Cable bundles up to 18 mm thick run along the inside of a robot's steel tub, and something must hold them there. We need a small anchor for a cable tie up to 8 mm wide. It goes on a flat, upright wall of 6 mm structural steel, before the tub is coated. The bundle runs level along the wall and must not rub on it.

Thirteen go into each robot, 520 a year. Reckon with vibration, wet, and a mechanic who pulls on the bundle with 200 N. The anchor's edges touch the tie and the cables' braid, so they mustn't cut.

A tie needs a bar to go round and a gap behind it. Both can be cut from one flat piece: a bridge 50 long and 14 high in 4 mm S235, welded to the wall by its two legs. No bending is needed, which keeps 520 a year cheap.

The window is 12 wide, so an 8 mm tie passes easily, and 9 deep. The bar over it is 5 high. A pull of 200 N in the middle of the 12 mm span gives 200 x 12 / 4 = 600 N mm, and 600 / (4 x 5² / 6) = 36 MPa, far below yield.

The bundle lies against the bar's outer edge, 14 off the wall. Outer corners have a radius of 4 and the window's corners 2. Tumbling takes the sharp edge off before welding and coating.

CAD program (CadQuery, mm):

```python
"""Tie tab. A bridge for a cable tie, welded on by its two legs at x = 0."""

import cadquery as cq

TAB_W = 14
TAB_T = 4

tab = (
    cq.Workplane("XY")
    .box(TAB_W, 50, TAB_T, centered=(False, True, True))
    .edges("|Z and >X")
    .fillet(4)
)

opening = (
    cq.Workplane("XY")
    .box(TAB_W - 5, 12, TAB_T, centered=(False, True, True))
    .edges("|Z and >X")
    .fillet(2)
)

result = tab.cut(opening)
```
